- Lower cover of a micro servo: holds the circuit board, houses the motor's tail and lets the lead out. Datum: centre of the lowest plane, x toward the lead; seam at z = 5.3, 20 × 8 mm.
- Motor at x = -6: Ø7 down to z = 1.1, Ø6 down to z = 0.6.
- Board: x = -2.3 to 9, 7.0 wide, underside at z = 4.1, parts hanging 2.0 below it. A capacitor hangs at its +y edge, x = 2.55. Bare solder joints at x = -1.2, y = ±2.65.
- Lead: three Ø1.1 cores, 3.4 wide in all, soldered at x = 7.1. They bend to leave along +x, no lower than z = 0. The cover must come off with the lead soldered.
- Rubber grommet on the cores: neck 3.6 wide, from x = 6.4 to the cover's end; head 4.8 wide, from z = 1.6 to 4.1. The head must catch behind the cover's end wall, so that a pull on the lead ends there and not at the solder.
- Middle case: a tongue 7.14 wide, and at the lead's end a lip of 3.57 radius about x = 6, both 0.4 deep.
- Four M1 screws from below at (±9.15, ±3.15), heads Ø1.6 × 0.55.
- 10,000 a year, dry surroundings.

Only the motor needs the full depth, so the underside rises by 1.1 at the lead's end. The 1.1 cores then run out flush with the deep end.

The piece is milled from 6061-T6, with 0.4 side walls and 0.5 floors; a casting would need thicker ones. The inside is stepped. A ledge 0.5 wide at z = 4.0 catches the board's edges with 0.1 of float, and a round well takes the motor's tail. The ledge is cut away beside the capacitor and both solder joints, since metal that close could short them.

The lead's slot is 3.6 wide and open to the end and the seam, so the cover lifts off past a soldered lead.

Each corner is relieved 0.6 deep for its screw head, measured from the underside at that end. The 0.55 heads stay just inside the outline and no counterbore thins the floor.

The part in CadQuery (millimetres):

```python
"""Bottom cover. Origin: the middle of the plane that the deep end stands on."""

import math
import cadquery as cq

LENGTH, WIDTH, CORNER_R = 20, 8, 0.5
BOTTOM_H = 5.3
EDGE = 0.15                                   # break on the outer edges
STEP_H, RAMP_X = 1.1, -1.9                    # the underside rises at 45 degrees toward the lead
SCREW_X, SCREW_Y = 9.15, 3.15
RELIEF_R, RELIEF_H = 1.05, 0.6                # corner reliefs for the screw heads
SCREW_CLEAR = 1.1
WALL, ROOF = 0.4, 0.5
SPIGOT_H = 0.4
FINE_LEAD_IN = 0.15                           # on both halves of a fit whose walls or pins have no room for more
SUMP_R = 3.1                                  # the cover's room under the board's ledge
CAPACITOR_X = 2.55                            # the supply's capacitor hangs under the board's +y edge
NOTCH_L, NOTCH_R, NOTCH_DEPTH = 2, 2.1, 1.3   # the ledge is cut away beside it
PAD_NOTCH_R = 1.1                             # and beside the motor wires' solder joints
EXIT_X, EXIT_W, EXIT_R = 6.4, 3.6, 1.1        # the lead's slot, open to the end and the seam
ROOM_R = WIDTH / 2 - WALL
ROOM_X = LENGTH / 2 - WIDTH / 2               # centres of the room's round ends
MOTOR_X = -ROOM_X
MOTOR_L = 11
MOTOR_Z = 11.6
MOTOR_TAIL_H = 0.5
MOTOR_END_PLAY = 0.15
BOARD_T = 0.8
BOARD_PLAY = 0.1
MOTOR_PAD_X = -1.2
MIDDLE_Z = BOTTOM_H
BOARD_Z = MIDDLE_Z - SPIGOT_H - BOARD_T
FLOOR_Z = STEP_H + ROOF
LEDGE_Z = BOARD_Z - BOARD_PLAY
MOTOR_FLOOR_Z = MOTOR_Z - MOTOR_L + MOTOR_TAIL_H - MOTOR_END_PLAY
SCREWS = [(x, y) for x in (-SCREW_X, SCREW_X) for y in (-SCREW_Y, SCREW_Y)]


def level(z):
    return cq.Workplane("XY", origin=(0, 0, z))


def exit_outline(end_x):
    """The lead's slot, from its round-cornered start to end_x."""
    return (
        cq.Sketch()
        .push([((EXIT_X + end_x) / 2, 0)])
        .rect(end_x - EXIT_X, EXIT_W)
        .reset()
        .vertices("<X")
        .fillet(EXIT_R)
    )


def screw_seat_z(x):
    return RELIEF_H + (STEP_H if x > 0 else 0)


lead_exit = exit_outline(LENGTH)
part = level(0).rect(LENGTH, WIDTH).extrude(BOTTOM_H).edges("|Z").fillet(CORNER_R)
part = part.cut(
    cq.Workplane("XZ")
    .polyline([(RAMP_X, 0), (LENGTH, 0), (LENGTH, STEP_H), (RAMP_X + STEP_H, STEP_H)])
    .close()
    .extrude(WIDTH, both=True)
)
part = (
    part.faces("|Z")
    .edges()
    .filter(lambda e: e.Center().z < BOTTOM_H / 2
            and (abs(e.Center().y) > WIDTH / 4 or abs(e.Center().x) > ROOM_X))
    .chamfer(EDGE)
)
for x, y in SCREWS:
    part = part.cut(
        level(0)
        .center(x + math.copysign(RELIEF_R, x), y + math.copysign(RELIEF_R, y))
        .rect(4 * RELIEF_R, 4 * RELIEF_R)
        .extrude(screw_seat_z(x))
        .edges("|Z")
        .fillet(RELIEF_R)
    )

# The board's ledge, the room under it, the notches for the capacitor and the motor wires' joints, and the motor's well
part = part.cut(level(LEDGE_Z).slot2D(2 * (ROOM_X + ROOM_R), 2 * ROOM_R).extrude(BOTTOM_H - LEDGE_Z))
mouth = part.faces(">Z").val().innerWires()[0]
part = part.newObject(mouth.Edges()).chamfer(FINE_LEAD_IN)
part = (
    part
    .cut(level(FLOOR_Z).slot2D(2 * (ROOM_X + SUMP_R), 2 * SUMP_R).extrude(BOTTOM_H - FLOOR_Z))
    .cut(level(LEDGE_Z).center(CAPACITOR_X, ROOM_R - NOTCH_R)
         .slot2D(NOTCH_L + 2 * NOTCH_R, 2 * NOTCH_R).extrude(-NOTCH_DEPTH))
    .cut(level(LEDGE_Z).center(MOTOR_PAD_X, 0)
         .slot2D(2 * ROOM_R, 2 * PAD_NOTCH_R, 90).extrude(-NOTCH_DEPTH))
    .cut(level(MOTOR_FLOOR_Z).center(MOTOR_X, 0).circle(ROOM_R).extrude(BOTTOM_H))
    .cut(level(ROOF).center(MOTOR_X, 0).circle(SUMP_R).extrude(BOTTOM_H))
)

# The lead leaves through the floor. Its slot is open, so the cover goes on and off past the soldered lead
part = part.cut(level(0).placeSketch(lead_exit).extrude(BOTTOM_H))
part = part.cut(level(0).pushPoints(SCREWS).circle(SCREW_CLEAR / 2).extrude(BOTTOM_H))

result = part
```
